Two lead-acid batteries lie low in a small robot, each on one of these carriers. The battery is 151 long, 65 wide and 94 high, each within 1, and weighs 2.2 kg. It slides in level from the -y end and must not jump out when the robot is knocked or tilted.

Datum is the middle of the surface that it lies on, 25 above the robot's base. The base has holes for M4 screws at (±23, -9) and (±23, 52). At the inner end the terminals have covers 14 wide, at x = ±22 on the battery's top. A separate gate, 32 wide, closes the -y end with two M4 screws at x = ±9, 8 below the datum.

The rear carrier also holds the wheel spring's upper seat, a 6.9 pin, at (0, 61.5). It pushes up with as much as 80 N.

Sizes are in millimetres. 100 a year, all alike.

Bent sheet gives floor, walls and hook in one piece, so the tray is 2 mm 5052 aluminium, laser-cut and folded.

Inside it is 69 x 154 mm. A battery that is 1 mm oversize still slides in, and foam takes up the rest. The side walls rise 23 mm above the floor, enough to guide it. At the inner end a strip 24 mm wide goes up and folds over the battery, 2.5 mm above its top. The strip passes between the terminal covers with 3 mm at each side. At the open end a lip folds down and holds two pressed-in nuts for the gate, below the battery's path.

Four holes of 7.1 mm take pressed-in standoffs, 25 mm long. The same size of hole at (0, 61.5) takes the spring seat. Two standoffs lie only 9.5 mm from its line, so 80 N over the 46 mm between them bends the floor with 0.9 N m at most.

The model, in FreeCAD:

```python
"""Battery tray. The origin is the middle of the floor's top; the battery slides in from -y, until it is under the hook of the back."""

import math

import FreeCAD as App
import Part
from FreeCAD import Vector

CLINCH = {4: (5.4, 7.9), 5: (6.4, 8.7)}  # shank, body
STANDOFF_D = {2.5: 4.2, 3: 4.2, 4: 7.1}
BEAM_SPRING_Y = 40
BATTERY_W, BATTERY_L, BATTERY_H = 65, 151, 94
SIDE_GAP, GATE_GAP = 2, 3  # the battery lies against the tray's back; foam takes up these gaps
TRAY_Y, TRAY_W, TRAY_L, TRAY_T = 101.5, BATTERY_W + 2 * SIDE_GAP, BATTERY_L + GATE_GAP, 2  # inside
TRAY_WALL, TRAY_LIP, TRAY_CORNER = 25, 15, 5
TRAY_BACK_W, TRAY_BACK_GAP = 24, 15
HOOK_L, HOOK_TOP = 16, BATTERY_H + 2.5 + TRAY_T  # the tray's back and the gate reach over the battery
GATE_W = 32
GATE_SCREWS = [(x, -8) for x in (-9, 9)]
TRAY_SEAT_AT = (0, TRAY_Y - BEAM_SPRING_Y)
TRAY_LEGS = [(x, y) for x in (-23, 23) for y in (-9, 52)]


def fillet_polyline(points, radius):
    """The edges of a polyline with right-angled corners, rounded to radius."""
    edges = []
    start = points[0]
    for a, b, c in zip(points, points[1:], points[2:]):
        u, v = (b - a).normalize(), (c - b).normalize()
        p, q = b - u * radius, b + v * radius
        middle = b + (v - u) * (radius * (1 - math.sqrt(0.5)))
        edges += [Part.LineSegment(start, p).toShape(), Part.Arc(p, middle, q).toShape()]
        start = q
    return edges + [Part.LineSegment(start, points[-1]).toShape()]


def sheet_section(corners, axis, thickness, radius):
    """The section of a bent sheet whose outer face runs through corners, turning left about axis by 90 degrees at each."""
    outer = [Vector(*corner) for corner in corners]
    normals = [axis.cross((b - a).normalize()) for a, b in zip(outer, outer[1:])]
    inner = [p + (m + n) * (thickness / (1 + m.dot(n))) for p, m, n in zip(outer, normals[:1] + normals, normals + normals[-1:])]
    edges = fillet_polyline(outer, radius + thickness)
    edges.append(Part.LineSegment(outer[-1], inner[-1]).toShape())
    edges += fillet_polyline(inner[::-1], radius)
    edges.append(Part.LineSegment(inner[0], outer[0]).toShape())
    return Part.Face(Part.Wire(edges))


x, y = TRAY_W / 2 + TRAY_T, TRAY_L / 2

v = y - TRAY_BACK_GAP
sides = sheet_section(
    [(-x, v, TRAY_WALL - TRAY_T), (-x, v, -TRAY_T), (x, v, -TRAY_T), (x, v, TRAY_WALL - TRAY_T)],
    Vector(0, -1, 0), TRAY_T, TRAY_T,
).extrude(Vector(0, -(TRAY_L - TRAY_BACK_GAP - TRAY_CORNER), 0))

u = -TRAY_BACK_W / 2
back = sheet_section(
    [(u, 0, -TRAY_T), (u, y + TRAY_T, -TRAY_T), (u, y + TRAY_T, HOOK_TOP), (u, y + TRAY_T - HOOK_L, HOOK_TOP)],
    Vector(1, 0, 0), TRAY_T, TRAY_T,
).extrude(Vector(TRAY_BACK_W, 0, 0))

u = -GATE_W / 2
lip = sheet_section(
    [(u, 0, 0), (u, -y, 0), (u, -y, -TRAY_LIP)],
    Vector(1, 0, 0), TRAY_T, TRAY_T,
).extrude(Vector(GATE_W, 0, 0))

tray = sides.multiFuse([back, lip]).removeSplitter()

holes = [
    Part.makeCylinder(STANDOFF_D[4] / 2, 3 * TRAY_T, Vector(u, v, -2 * TRAY_T))
    for u, v in TRAY_LEGS + [TRAY_SEAT_AT]
]
holes += [
    Part.makeCylinder(CLINCH[4][0] / 2, 3 * TRAY_T, Vector(u, -y - TRAY_T, z), Vector(0, 1, 0))
    for u, z in GATE_SCREWS
]

result = tray.cut(holes)
Part.show(result)
```
